- Shelf for a liquid dispensing unit, set for height on the front of a slotted post.
- The unit: 136 mm wide, 70 mm deep, 90 mm high, 2.3 kg filled. It stands roughly centred on the post and lifts out by hand.
- Datum: the post's front face on its centre line, at the shelf's underside.
- Post: 60 mm wide, corners rounded to a 3 mm radius, flat right side at x = 30, slots at x = ±15 for M5 slot nuts.
- Load: the unit, plus a hand pressing on its middle with 100 N. No lasting bend is allowed.
- The setting must hold against a 100 N push up or down, and the shelf should stay square while it is slack.
- Another slide works above, so nothing may rise more than 110 mm.
- Immersion oil and water get spilt here and are wiped up with alcohol.
- 50 a year.

Oil, water and alcohol point to 304 stainless, and a shelf with edges is natural sheet work: one blank, laser-cut, with five bends.

The inside is 139 x 75 mm. The width leaves 1.5 mm a side. The depth leaves 5 mm, of which the button heads on the tab take 2.75 mm. Lips 20 mm high hold the unit and stop short of the corners, so the bends never meet.

The tab's bend is the weak section, 56.4 mm wide. With the unit against the front lip, it and the hand give 123 N x 41 mm = 5.0 N m. In 2 mm sheet that is 134 MPa, against a yield of about 205; 1.5 mm would reach 238 and stay bent.

Four M5 screws on 30 x 25 mm clamp the tab. The upper two clear the front lip for a straight driver and hold about 1.2 kN alone. An ear folds back along the post's right side, 0.2 mm off it, and squares the slack shelf when pressed home.

CAD program (CadQuery, mm):

```python
"""Tray."""

import math

import cadquery as cq

COLUMN_W = 60
SLOT_PITCH = 30
TRAY_T = 2
TRAY_BEND_R = 2
TRAY_INSIDE_L, TRAY_INSIDE_W = 139, 75
TRAY_MID_X = -1.5
LIP_H = 20
END_LIP_L, FRONT_LIP_L = 50, 54
TAB_H = 51
EAR_H, EAR_L = 29, 18
EAR_PLAY = 0.2  # to the column's side
TRAY_CORNER_R = 1  # corners that a hand meets
TRAY_SCREW_Z, TRAY_SCREW_PITCH = 26, 25
TRAY_HOLE_D = 5.3  # fine clearance for M5, which keeps the slack tray within 1.4 degrees of level
TAB_W = COLUMN_W + 2 * (EAR_PLAY - TRAY_BEND_R)
TRAY_BEND = TRAY_BEND_R + TRAY_T
FLOOR_L, FLOOR_W = TRAY_INSIDE_L - 2 * TRAY_BEND_R, TRAY_INSIDE_W - 2 * TRAY_BEND_R
TRAY_MID_Y = -TRAY_T - TRAY_INSIDE_W / 2


def grid(pitch_u, pitch_v, u=0, v=0):
    """The four corners of a hole pattern about (u, v)."""
    return [(u + i * pitch_u / 2, v + j * pitch_v / 2) for j in (-1, 1) for i in (-1, 1)]


TRAY_HOLES = grid(SLOT_PITCH, TRAY_SCREW_PITCH, v=TRAY_SCREW_Z)


def flange(root, height, width):
    """A square bend of the tray and its flange. The plane root lies where the bend starts, on the sheet's outer face: x leads outward, y the way it folds."""
    c = math.sqrt(0.5)
    return (
        cq.Workplane(root)
        .moveTo(0, 0)
        .threePointArc((TRAY_BEND * c, TRAY_BEND * (1 - c)), (TRAY_BEND, TRAY_BEND))
        .lineTo(TRAY_BEND, height)
        .lineTo(TRAY_BEND_R, height)
        .lineTo(TRAY_BEND_R, TRAY_BEND)
        .threePointArc((TRAY_BEND_R * c, TRAY_BEND - TRAY_BEND_R * c), (0, TRAY_T))
        .close()
        .extrude(width / 2, both=True)
    )


def root_plane(origin, outward, fold=(0, 0, 1)):
    return cq.Plane(origin, xDir=outward, normal=cq.Vector(outward).cross(cq.Vector(fold)))


lips = [flange(root_plane((TRAY_MID_X + side * FLOOR_L / 2, TRAY_MID_Y, 0), (side, 0, 0)), LIP_H, END_LIP_L) for side in (-1, 1)]
lips.append(flange(root_plane((TRAY_MID_X, TRAY_MID_Y - FLOOR_W / 2, 0), (0, -1, 0)), LIP_H, FRONT_LIP_L))
tab = flange(root_plane((0, -TRAY_BEND, 0), (0, 1, 0)), TAB_H, TAB_W)
# The ear folds back round the column's right corner and guides the tray while its screws are slack
ear = flange(root_plane((TAB_W / 2, -TRAY_T, TAB_H - EAR_H / 2), (1, 0, 0), (0, 1, 0)), EAR_L, EAR_H)

tray = (
    cq.Workplane("XY", origin=(TRAY_MID_X, TRAY_MID_Y, 0))
    .rect(FLOOR_L, FLOOR_W)
    .extrude(TRAY_T)
    .edges("|Z")
    .fillet(TRAY_CORNER_R)
)
for part in [*lips, tab, ear]:
    tray = tray.union(part)


def is_hand_corner(edge):
    """Corners that a hand meets"""
    if edge.geomType() != "LINE" or abs(edge.Length() - TRAY_T) > 0.01:
        return False
    at = edge.Center()
    lip_corner = abs(at.z - LIP_H) < 0.01
    ear_corner = abs(at.y - (EAR_L - TRAY_T)) < 0.01
    tab_corner = abs(at.z - TAB_H) < 0.01 and abs(at.x + TAB_W / 2) < 0.01
    return lip_corner or ear_corner or tab_corner


tray = tray.edges().filter(is_hand_corner).fillet(TRAY_CORNER_R)
holes = cq.Workplane("XZ").pushPoints(TRAY_HOLES).circle(TRAY_HOLE_D / 2).extrude(TRAY_T)

result = tray.cut(holes)
```
